This block closes the rear of a steering ram and houses its valves. Origin: the ram's axis above the swivel; x forward, y left, z up, in mm.

- Barrel: rear end at x 65, bore 50, four M6 screws at y and z ±24. A 6.5 passage at y −32, z 0 feeds the rod side. The closed rod's M14 end stops on this block at x 75.
- Swivel bearing: 35 × 12, centre at z −8, fitted from below. Its retainer has a 56 × 4 flange and three M4 screws on 45. The foot's pin ends above it at z 3, with a circlip 27 across just below its end. The foot's top is at z −38; the ram tips 5°.
- Bypass cartridge from the right: M20 × 1.5, then 16 and 14 diameters, 47 deep. Ports: rod side at 15, reservoir at 36, full side at the nose.
- Two relief valves: 10 × 5 seats, M14 × 1 adjusters, 47 long.
- Three G1/4 hose unions at the rear; two M10 × 1 bleeds on top.

62 bar, 12.2 kN thrust, 10 L/min by hand steering, salt air. 600 yearly.

Everything that meets here can be reached by straight drillings, so the block is milled from 6061-T6 bar and anodised. It is 100 mm long, 76 wide and 75 high, plus a 10 mm spigot with an O-ring that centres the barrel.

The cartridge lies across the block at z 15. Its rod-side port is in line with the hose port at y −23, and its bore runs on past the nose to meet the one at y 23. The rod-side passage is drilled at a slant from the barrel face into a bleed drilling, which leads up to the cartridge's port, so it needs no plug of its own. The lines from the two chambers to the cartridge are 6.5 to 8 mm wide for hand steering.

Both relief bores enter from the left at x 38, 17 mm apart, and drain into one vertical hole. Only two drillings are blanked, both in the reservoir line, so no blanking plug sees 62 bar. Short 20° cones lead the cartridge's and adjusters' O-rings into their bores.

The model, in build123d:

```python
"""Manifold."""

from collections import namedtuple
from math import cos, radians, sin, tan
from build123d import *

X, Y, Z = Vector(1, 0, 0), Vector(0, 1, 0), Vector(0, 0, 1)
Thread = namedtuple("Thread", "d pitch core")
M4 = Thread(4, 0.7, 3.3)
M6 = Thread(6, 1, 5)
M10F = Thread(10, 1, 9)
M8F, M14X1, M20F = Thread(8, 1, 7), Thread(14, 1, 13), Thread(20, 1.5, 18.5)
G14 = Thread(13.157, 1.337, 11.8)  # G1/4, ISO 228
DRILL_POINT, SEAL_LEAD = 140, 20  # the cone that leads an O-ring into its bore, to the axis (ISO 3601-2)
Step = namedtuple("Step", "kind d depth pitch start", defaults=[0, 0])
Holes = namedtuple("Holes", "name mouths along steps")


def drilled(d, depth):
    return [Step("drill", d, depth)]


def flat_bottomed(d, depth):
    return [Step("flat", d, depth)]


def milled(d, depth):
    return [Step("mill", d, depth)]


def sunk(d, start=0):
    """A countersink, or on a large bore a chamfer."""
    return [Step("sink", d, start + (d / 2 if d < 15 else 2), start=start)]


def led_in(d, mouth, start):
    """The cone from mouth down to the bore d, beginning at the depth start."""
    return [Step("lead", mouth, start + (mouth - d) / 2 / tan(radians(SEAL_LEAD)), start=start)]


def reamed(d, depth):
    return drilled(d - 0.2, depth + 0.6) + [Step("ream", d, depth)]


def bored(d, depth):
    return flat_bottomed(round(d - 0.4, 1), depth) + [Step("bore", d, depth)]


def tapped(thread, depth, drill_depth=None):
    core = drilled(thread.core, drill_depth or depth + 3 * thread.pitch)
    return core + sunk(thread.d + 0.4) + [Step("tap", thread.d, depth, thread.pitch)]


def corners(a, b):
    return [(i * a, j * b) for i in (-1, 1) for j in (-1, 1)]


RAM_Z = 80
BORE = 50
SPIGOT_PLAY = 0.1  # of the spigot in the barrel's bore: room for the anodising
SWIVEL_Z = 72
GE_OD = 35
GE_RING_W = 12
RETAINER_D = 56
RETAINER_T = 4
RETAINER_PCD = 45
RETAINER_GAP = 0.2
RETAINER_SCREWS = [(RETAINER_PCD / 2 * cos(radians(a)), RETAINER_PCD / 2 * sin(radians(a))) for a in (60, 180, 300)]
BARREL_X = 65
LOBE_AT = 24
GALLERY_AT = 32
GALLERY_D = 6.5
SPIGOT_L, SPIGOT_GROOVE_AT, SPIGOT_GROOVE_W, SPIGOT_GROOVE_D, SPIGOT_LEAD = 10, 3.2, 3.3, 46, 1  # O-ring 46 x 2.5
GALLERY_SEAL = (10.2, 1.2)  # O-ring 7 x 1.5, with a land of 1.3 to the 0.6 chamfer at the mouth of the barrel's bore
TIE_SCREWS = corners(LOBE_AT, LOBE_AT)
ROD_X = BARREL_X + SPIGOT_L
MAN_REAR, MAN_STEP, MAN_W, MAN_BOTTOM, MAN_TOP, MAN_LOW_TOP, MAN_EDGE = -35, 23, 76, -32, 43, 38, 1
LINE_Y, LINE_Z, TANK_LINE_Z = 23, 15, 27  # port A (full side) is on the left, B (rod side) on the right, T (reservoir) between them
PORT = tapped(G14, 12, 15)
BLEED_PORT = tapped(M10F, 8.5, 10.5)
TAPER_PLUG_L = 8  # DIN 906 M8 x 1, flush and with thread sealant: they close drillings of the reservoir line only
TAPER_PORT = tapped(M8F, TAPER_PLUG_L + 1.5, TAPER_PLUG_L + 3.5)
BLEED_X, TANK_PLUG = 2, (5, -2)
RELIEF_X, RELIEF_ZS, RELIEF_SEAT_Y, RELIEF_BORE = 38, (0, -17), -4, 10.5  # rod side, full side
SEAT_OD = 10
SEAT_L = 5
RELIEF_DEPTH = MAN_W / 2 - RELIEF_SEAT_Y
RELIEF_CAVITY = tapped(M14X1, 10.8, 12.5) + led_in(RELIEF_BORE, 11.6, 12.5) + reamed(RELIEF_BORE, RELIEF_DEPTH - 2.5) + bored(SEAT_OD, RELIEF_DEPTH + SEAT_L)
CLUTCH_BORES = (16, 14)
CLUTCH_CAVITY = (tapped(M20F, 11, 19) + led_in(CLUTCH_BORES[0], 17.6, 19) + reamed(CLUTCH_BORES[0], 39)
                 + led_in(CLUTCH_BORES[1], 15.5, 39.6) + reamed(CLUTCH_BORES[1], 47.5) + drilled(12, 65))
GALLERY_LINK = Vector(BLEED_X - BARREL_X, GALLERY_AT - LINE_Y, 0)
SWIVEL_DEPTH = SWIVEL_Z + GE_RING_W / 2 - RAM_Z - MAN_BOTTOM
MANIFOLD_HOLES = [  # all drillings
    Holes("ports A and B", [(MAN_REAR, y, LINE_Z) for y in (LINE_Y, -LINE_Y)], X, PORT + drilled(7, -MAN_REAR)),
    Holes("port T", [(MAN_REAR, 0, TANK_LINE_Z)], X, PORT + drilled(6, RELIEF_X - MAN_REAR)),
    Holes("clutch cavity", [(0, -MAN_W / 2, LINE_Z)], Y, CLUTCH_CAVITY),
    Holes("rod side relief", [(RELIEF_X, MAN_W / 2, RELIEF_ZS[0])], -Y, RELIEF_CAVITY + drilled(5, 66)),
    Holes("full side relief", [(RELIEF_X, MAN_W / 2, RELIEF_ZS[1])], -Y, RELIEF_CAVITY + drilled(5, 50)),
    Holes("bleed A", [(BLEED_X, LINE_Y, MAN_TOP)], -Z, BLEED_PORT + drilled(6, MAN_TOP - LINE_Z)),
    Holes("bleed B", [(BLEED_X, -LINE_Y, MAN_TOP)], -Z, BLEED_PORT + drilled(7, MAN_TOP + 1)),
    Holes("clutch to T", [(*TANK_PLUG, MAN_TOP)], -Z, TAPER_PORT + drilled(6, MAN_TOP - LINE_Z)),
    Holes("reliefs to T", [(RELIEF_X, 0, MAN_BOTTOM)], Z, TAPER_PORT + drilled(6, TANK_LINE_Z - MAN_BOTTOM)),
    Holes("swivel seat", [(0, 0, MAN_BOTTOM)], Z, milled(RETAINER_D + 0.4, RETAINER_T + RETAINER_GAP) + sunk(GE_OD + 1, RETAINER_T + RETAINER_GAP)
          + bored(GE_OD, SWIVEL_DEPTH) + flat_bottomed(30, SWIVEL_DEPTH + 6.5)),
    Holes("retainer screws", [(x, y, MAN_BOTTOM + RETAINER_T + RETAINER_GAP) for x, y in RETAINER_SCREWS], Z, tapped(M4, 9)),
    Holes("barrel screws", [(BARREL_X, y, z) for y, z in TIE_SCREWS], -X, tapped(M6, 17)),
    Holes("gallery seal", [(BARREL_X, -GALLERY_AT, 0)], -X, flat_bottomed(*GALLERY_SEAL)),
    Holes("full side line", [(ROD_X, 13.7, 11)], -X, drilled(8, ROD_X)),
    Holes("full side relief feed", [(ROD_X, -12, RELIEF_ZS[1] + 2)], -X, drilled(5, ROD_X - RELIEF_X)),
    Holes("rod side line", [(BARREL_X, -GALLERY_AT, 0)], GALLERY_LINK.normalized(), drilled(GALLERY_D, GALLERY_LINK.length)),
]


def half_section(*points):
    """The section to revolve about Z, from corners (diameter, z) or (diameter, z, chamfer)."""
    spots = [Vector(p[0] / 2, p[1]) for p in points]
    outline = []
    for k, (point, spot) in enumerate(zip(points, spots)):
        neighbours = (spots[k - 1], spots[(k + 1) % len(spots)])
        outline += [spot + (n - spot).normalized() * point[2] for n in neighbours] if len(point) > 2 else [spot]
    with BuildSketch(Plane.XZ) as section:
        with BuildLine():
            Polyline(outline, close=True)
        make_face()
    return section.sketch


def groove(d, root, start, width):
    """Corners of a groove in the diameter d, in rising z."""
    return [(d, start), (root, start), (root, start + width), (d, start + width)]


def hole_section(steps):
    """The half section of a stepped hole that runs along Z from z = 0."""
    with BuildSketch(Plane.XZ) as section:
        for kind, d, depth, _, start in steps:
            point = d / 2 / tan(radians(DRILL_POINT / 2)) if kind == "drill" else 0
            mouth, rim = start if kind == "groove" else -0.5, start if kind in ("sink", "lead") else depth
            throat = d / 2 - (depth - rim) * (tan(radians(SEAL_LEAD)) if kind == "lead" else 1)
            Polygon((0, mouth), (d / 2, mouth), (d / 2, rim), *[(throat, depth)] * (0.01 < throat < d / 2), (0, depth + point), align=None)
    return section.sketch


def cut_holes(table):
    for holes in table:
        section = hole_section(holes.steps)
        for mouth in holes.mouths:
            revolve(Plane(mouth, z_dir=holes.along) * section, Axis(mouth, holes.along), mode=Mode.SUBTRACT)


def spigot_corners(way):
    """The spigot that enters the barrel, from its shoulder at z = 0 toward way."""
    d = BORE - SPIGOT_PLAY
    points = [(d, 0), *groove(d, SPIGOT_GROOVE_D, SPIGOT_GROOVE_AT, SPIGOT_GROOVE_W), (d, SPIGOT_L, SPIGOT_LEAD)]
    return [(p[0], way * p[1], *p[2:]) for p in points]


with BuildPart() as part:
    with BuildSketch(Plane.XZ):
        Polygon((MAN_REAR, MAN_BOTTOM), (BARREL_X, MAN_BOTTOM), (BARREL_X, MAN_LOW_TOP), (MAN_STEP, MAN_LOW_TOP), (MAN_STEP, MAN_TOP), (MAN_REAR, MAN_TOP), align=None)
    extrude(amount=MAN_W / 2, both=True)
    chamfer(part.edges().filter_by(Axis.X), MAN_EDGE)
    revolve(Plane.YZ.offset(BARREL_X) * half_section((0, 0), *spigot_corners(1), (0, SPIGOT_L)), Axis.X)
    cut_holes(MANIFOLD_HOLES)

result = part.part
```
